This plate closes a welded frame and is the seat for a robot arm's cast base. It has to be flat, and the arm must return to its place after a repair.

From the centre: the base has eight M24 bolts at (±375, ±290) and (±290, ±375). They come from above and reach 28 mm below its seat. Two 20 mm pins locate it at (350, 350) and (−350, −350). Its foot is 830 mm across, with a waist 360 mm from the centre on each side.

Below, four 15 mm walls form a box 620 mm outside, welded to the plate. The frame's own screws stand at (±405, ±110) and (±110, ±405), lower down, and are driven straight from above. The arm's cables hang in a loop through the middle, within 200 mm of the centre.

The tipping moment is 12.5 kN m. 60 a year.

The bolts ask for thread depth and the base for flatness. I plasma-cut S235 plate, weld it to the walls, then grind it to 29.5 mm. Grinding comes last because welding distorts the seat. The M24 threads and the pin holes are made after that, from the ground face. The 28 mm of bolt stays inside the plate.

The outline follows the base's foot: 830 mm across, drawn in to 360 mm from the centre on each side. The frame's screws at 405 mm stay open to a driver through these waists; a plain square would cover them.

A 520 mm square window with 60 mm corners clears the cable loop and leaves 35 mm of plate inside the walls.

With the arm diagonal, the farthest bolt sees 12.5×10⁶ × 470 / 899,000 = 6.5 kN, which is light for M24.

CAD program (CadQuery, mm):

```python
"""Booster top."""

import cadquery as cq


def corners(u, v, at=(0, 0)):
    return [(at[0] + a, at[1] + b) for a, b in ((u, v), (-u, v), (-u, -v), (u, -v))]


BOOSTER_T = 29.5
BOOSTER_WINDOW = 520
FOOT = 830
FOOT_WAIST = (360, 170, 240)
FOOT_HOLES, FOOT_PINS = corners(375, 290) + corners(290, 375), [(350, 350), (-350, -350)]


def foot_outline():
    half, (waist, inner, outer) = FOOT / 2, FOOT_WAIST
    quarter = [(waist, inner), (half, outer), (half, half - 70), (half - 70, half), (outer, half), (inner, waist)]
    turns = [(1, 0), (0, 1), (-1, 0), (0, -1)]
    return [(c * x - s * y, s * x + c * y) for c, s in turns for x, y in quarter]


window = (
    cq.Workplane("XY")
    .rect(BOOSTER_WINDOW, BOOSTER_WINDOW)
    .extrude(BOOSTER_T)
    .edges("|Z")
    .fillet(60)
)

plate = (
    cq.Workplane("XY")
    .polyline(foot_outline())
    .close()
    .extrude(BOOSTER_T)
    .edges("|Z")
    .fillet(30)
    .cut(window)
    .faces(">Z")
    .workplane(origin=(0, 0, BOOSTER_T))
    .pushPoints(FOOT_HOLES)
    .hole(24)
    .faces(">Z")
    .workplane(origin=(0, 0, BOOSTER_T))
    .pushPoints(FOOT_PINS)
    .hole(20)
)

result = plate
```
